At the centre of a cryopump's inlet louver is an opening that must be covered, so that nobody looking straight down the inlet can see the cold array below. Gas must still get past the cover's edge.

The cover sits on two crossed bars, 1.5 mm thick, whose top is the datum. There they are 11 mm wide about the axis. Their flanks slope outward at 35° to the axis, down to -7.5 mm, and carry off the cover's heat.

Round it is a conical ring with the same slope, its inside surface 10 mm farther out in radius than the bars' flanks. The ring's upper opening is 21 mm across, at +5 mm, and its lower edge is at -6.5 mm. 

It works at about 80 K in high vacuum, takes up 429 W/m² of radiation and collects ice, which later melts. We need 300 a year.

I make the cover a small hollow cone that fits over the bars like a hat. It is spun from 0.6 mm OFHC copper and nickel plated against melt water.

The inside follows the bars' 35° flanks, so it centres itself and can be soldered along all four. It ends at -6.5 mm, level with the ring round it. There the outside is 21.1 mm across, just more than the ring's 21 mm opening, so the view straight down is closed.

Between the two parallel cones remains a gap of 10 × cos 35° - 0.6 = 7.6 mm for gas.

The top is flat instead of pointed, which gives the spinning lathe something to clamp. Inside, it stands 2 mm above the bars, so only the flanks decide the fit. The bend has a 2 mm radius, over three thicknesses.

Thin copper is enough here: 350 mm² at 429 W/m² takes up only 0.15 W.

CAD program (FreeCAD, mm):

```python
"""Louver cap, drawn upside down: Z points down from the inside of the flat top, and the bars' top is at Z = 2."""

from math import atan2, cos, radians, sin, tan

import FreeCAD as App
import Part
from FreeCAD import Vector

THIN_T = 0.6
RING_START = 12
RING_PITCH = 10
RING_H = 11.5
RING_FLARE = tan(radians(35))
LOUVER_CAP = [(0, 0), *[(RING_START - RING_PITCH + drop * RING_FLARE, drop - 3) for drop in (3, RING_H)]], 2


def spun(form, thickness):
    """A shell that lies on the outside of its mandrel line."""
    points, radius = form
    start, corner, rim = [Vector(x, 0, z) for x, z in points]
    lean = atan2(rim.z - corner.z, rim.x - corner.x)
    centre = corner + Vector(-radius * tan(lean / 2), 0, radius)
    normals = [Vector(sin(a), 0, -cos(a)) for a in (0, lean / 2, lean)]
    inner = [centre + n * radius for n in normals]
    outer = [centre + n * (radius + thickness) for n in normals]
    start_out = start + normals[0] * thickness
    rim_out = rim + normals[2] * thickness

    half = Part.Wire([
        Part.LineSegment(start, inner[0]).toShape(),
        Part.Arc(*inner).toShape(),
        Part.LineSegment(inner[2], rim).toShape(),
        Part.LineSegment(rim, rim_out).toShape(),
        Part.LineSegment(rim_out, outer[2]).toShape(),
        Part.Arc(*reversed(outer)).toShape(),
        Part.LineSegment(outer[0], start_out).toShape(),
        Part.LineSegment(start_out, start).toShape(),
    ])
    return Part.Face(half).revolve(Vector(0, 0, 0), Vector(0, 0, 1), 360)


form = LOUVER_CAP

result = spun(form, THIN_T)
Part.show(result)
```
